Glue has to pass from a fixed valve into a hollow spindle that turns beneath it. Please design the fixed tube that bridges the two.

Measure downward from the valve's bottom face, on the common axis:
- The valve has an M8 × 1 thread, 9 mm deep upward, around a 3 mm outlet.
- The spindle's head starts at 6 mm.
- Inside it, a bronze bush of 6 mm bore runs from 6 to 10 mm, and a lip seal for a 6 mm shaft from 10 to 13.5 mm.
- Below is a 7 mm bore from 14 to 17 mm, where the floor has a 4 mm hole.

The spindle turns half a turn each way at up to 360°/s. Glue pressure reaches 7.4 bar; silicone and epoxy are both used. The tube also centres the valve in the bush, and must come out for cleaning. We need 300 a year.

One turned piece does the sealing, the centring and the fixing. Free-cutting stainless 303 suits the small bore and threads, and doesn't rust in glue or solvent.

The stem is 5.94 mm in diameter, so it runs in the 6 mm bush with 0.06 mm of play. It ends 16 mm below the valve: 2.5 mm past the seal and 1 mm short of the spindle's floor. Around it, the 7 mm bore leaves 0.5 mm, so steel never rubs on steel. A tapered lead, 0.4 mm deep over 0.8 mm, spares the seal's lip at assembly.

The 3 mm bore matches the valve's outlet and leaves a wall of about 1.5 mm. Above, an 8 mm M8 × 1 stud screws into the valve. A parallel thread doesn't seal 7.4 bar by itself, so the stud is wound with PTFE tape, renewed after each cleaning and kept off the first turn, so that no shreds get into the glue. The 14 mm collar is 5 mm thick, which leaves 1 mm to the turning head, and has flats 12 mm apart for a spanner.

The part in CadQuery (millimetres):

```python
"""Swivel stem. Stands still under the valve, and runs in the bush and the lip seal of the spindle's head; it clears the steel by 0.5."""

import cadquery as cq

BOTH = (-1, 1)  # left, then right
STEM_D = 6
STEM_COLLAR, STEM_FLATS, STEM_L, STEM_STUD, STEM_BORE = (14, 5), 12, 16, 8, 3


def stud(d, length, pitch):
    """A male thread above a shoulder at z = 0, with its relief and chamfer."""
    root = d / 2 - 0.7 * pitch
    return [(root, 0), (root, 2 * pitch), (d / 2, 2 * pitch), (d / 2, length - 0.7 * pitch), (root, length)]


STEM_R = (STEM_D - 0.06) / 2
STEM_OUTSIDE = [(STEM_R - 0.4, -STEM_L), (STEM_R, 0.8 - STEM_L), (STEM_R, -STEM_COLLAR[1]), (STEM_COLLAR[0] / 2, -STEM_COLLAR[1])]

stem = (
    cq.Workplane("XZ")
    .polyline([(STEM_BORE / 2, -STEM_L), *STEM_OUTSIDE, (STEM_COLLAR[0] / 2, 0), *stud(8, STEM_STUD, 1), (STEM_BORE / 2, STEM_STUD)])
    .close()
    .revolve(360, (0, 0, 0), (0, 1, 0))
)
flats = (
    cq.Workplane("XY")
    .pushPoints([(s * (STEM_FLATS + STEM_COLLAR[0]) / 2, 0) for s in BOTH])
    .rect(STEM_COLLAR[0], STEM_COLLAR[0])
    .extrude(-STEM_COLLAR[1])
)

result = stem.cut(flats)
```
